On a machine that carries people on a lifting bed, two levers straddle a box beam, and with the bed down they must rest on this part instead of hanging on the actuator. It is fixed to the beam, which is 200 mm high and 100 mm wide with 5 mm walls and 10 mm outside corners. It holds two M16 x 60 screws with lock nuts, parallel to the beam, 65 mm either side of its middle plane and 32 mm above its top; their heads' faces stand 38 mm behind the part and must be adjustable by 12 mm either way. The levers push forward on both heads with about 11 kN in all; a guard leaves 95 mm each side of the middle plane and 90 mm above the beam, and 12 parts are needed a year for outdoor use.

The push arrives 32 mm above the beam, so the part has to resist being bent forward off its seat. I use a bridge of 20 mm S355 plate, laser-cut and welded astride the beam. Its root is 170 mm wide and takes 11 kN × 32 mm = 352 N m at about 31 MPa.

A slot 101 mm wide and 35 mm deep, with 8 mm corners, fits over the beam. It locates the plate and carries the weld down both walls. A slot 100.3 mm wide with 9 mm corners would clear a beam of nominal size. But cold-formed tube to EN 10219 may be 100.8 mm wide, with corners as sharp as 8 mm, and that slot would then be 0.5 mm too narrow. On a nominal beam the wider slot leaves 0.5 mm a side, which the welds bridge.

Thickness also settles the adjustment. A screw has 28 mm between head and plate, 20 mm of thread in it and a 12 mm tail. Run out by 12 mm, it still fills the thread; run in by 12 mm, it has 16 mm left for its nut. Up to 6 mm of that, under the head, has no full thread, so the nut must be a thin one, 8 mm high; an ordinary one of 14.8 mm could stop the screw after 7 mm. The holes are tapped after welding, so that heat doesn't tilt them, and have 12 mm of metal beside and above them.

CAD program (CadQuery, mm):

```python
"""Lift stop. Bridges the backbone, which is the box beam, and carries both stop screws.
The origin lies on the beam's axis, 100 below its top, in the face toward the screws' heads; y runs up, z forward."""

import cadquery as cq

SIDES = (-1, 1)
BACKBONE = (200, 100, 5)
BLOCK = 20
PLATE = 10
BEAM_PLAY, BEAM_CORNER = 1, 8  # the slot takes a tube to EN 10219 at its widest, with its sharpest corners
LEVER_GAP = BACKBONE[1] + 2 * PLATE
LIFT_STOP_X = (LEVER_GAP + PLATE) / 2
LIFT_STOP_UP = BACKBONE[0] / 2 + 32


def outline(*corners):
    """A plate of thickness BLOCK with this polygon as its outline; a third number rounds that corner."""
    plate = cq.Workplane("XY").polyline([c[:2] for c in corners]).close().extrude(BLOCK)
    for x, y, r in (c for c in corners if len(c) == 3):
        plate = plate.edges(cq.selectors.NearestToPointSelector((x, y, BLOCK / 2))).fillet(r)
    return plate


def both_halves(half):
    """The corners of an outline that is symmetric about x = 0."""
    return [*half, *((-c[0], *c[1:]) for c in reversed(half))]


wall, top, half = (BACKBONE[1] + BEAM_PLAY) / 2, BACKBONE[0] / 2, LIFT_STOP_X + 20
bridge = (
    outline(*both_halves([(wall, top, BEAM_CORNER), (wall, top - 35), (wall + 15, top - 35, 5), (half, top, 20), (half, LIFT_STOP_UP + 20, 15)]))
    .faces(">Z")
    .workplane(origin=(0, 0, BLOCK))
    .pushPoints([(s * LIFT_STOP_X, LIFT_STOP_UP) for s in SIDES])
    .hole(2 * 8)
)

result = bridge
```
